In a robot vacuum's dust bin, filtered air passes from a removable filter holder into a shaft that leads to the blower. This part seals that joint.
- The shaft's mouth is 23.2 × 19.2 mm, with a flat rim.
- On two adjoining sides the bin's wall rises only 1.2 mm outside the mouth's edge. Its inner corner there has a radius of 2.4 mm.
- The holder's flat underside has an opening of 21.6 × 17.6 mm, centred over the mouth. On the same two sides the underside ends 0.7 mm outside the mouth's edge.
- The holder has 0.4 mm of play in the bin each way.
- Gap between the two faces when closed: 2 mm.
- The user takes the holder out often, and the seal must come out with it.
- The holder's own weight and a light lid press it down.
- 300,000 a year.

Only light pressure is available, so the seal must be soft: foam 3 mm thick, squeezed by a third to fill the 2 mm gap. It is glued to the holder and leaves the bin with it. A flat ring cut from sheet on a steel-rule die needs no mould.

The outside is 25.4 × 21.4 mm. That covers 1.9 mm of the shaft's rim, once the mouth comes in as asked below, and just clears the bin's wall while the holder sits in the middle; at the end of its play the soft edge gives by 0.3 mm. The inside is 19.2 × 15.2 mm, which makes the ring 3.1 mm wide, as wide as it is thick, so it can be cut and laid without twisting. The price is a strip of foam 1.2 mm wide inside the holder's opening, which takes 23% of the opening's area. Rounded corners, 2.5 mm outside and 1 mm inside, suit the bent steel rule, and the outer ones clear the bin's corner.

With the shaft's mouth at 23.2 × 19.2 mm, the seal is too narrow on the two sides next to the bin's wall. The holder's underside ends 0.7 mm outside the mouth there, so only that width of foam is squeezed, and only 0.3 mm when the holder sits 0.4 mm off. On the other two sides the foam covers 1.1 mm of the rim, but only 0.7 mm when the holder sits off toward the wall. The bin's designer is therefore asked to bring the shaft's mouth in by 0.8 mm on all four sides, to 21.6 × 17.6 mm, flush with the holder's opening. The shaft comes in over its whole depth, so that its core still draws, and keeps its outside, so its walls grow by 0.8 mm. The squeezed strip is then 1.5 mm wide next to the wall and 1.9 mm on the other sides, or 1.1 mm and 1.5 mm at the end of the play. The ring is drawn round this smaller mouth. It fits the larger one too, but seals too narrowly there.

CAD program (CadQuery, mm):

```python
"""Shaft gasket, drawn where it lies in the robot: x and y count from the robot's middle, z runs down from the holder's underside."""

import cadquery as cq

BIN = (-45, 12, -51, 88)
FOAM_T = 3
SHAFT = (-14.2, BIN[1] - 4.6, BIN[2] + 4.6, -28.8)  # takes the clean air down to the fan; its mouth as asked of the bin's designer


def plate(x0, x1, y0, y1, by, r, thickness):
    """A plate with rounded corners, larger than the given rectangle by `by` on every side."""
    return (
        cq.Workplane("XY", origin=((x0 + x1) / 2, (y0 + y1) / 2, 0))
        .rect(x1 - x0 + 2 * by, y1 - y0 + 2 * by)
        .extrude(thickness)
        .edges("|Z")
        .fillet(r)
    )


thickness = FOAM_T

result = plate(*SHAFT, 1.9, 2.5, thickness).cut(plate(*SHAFT, -1.2, 1, thickness))
```
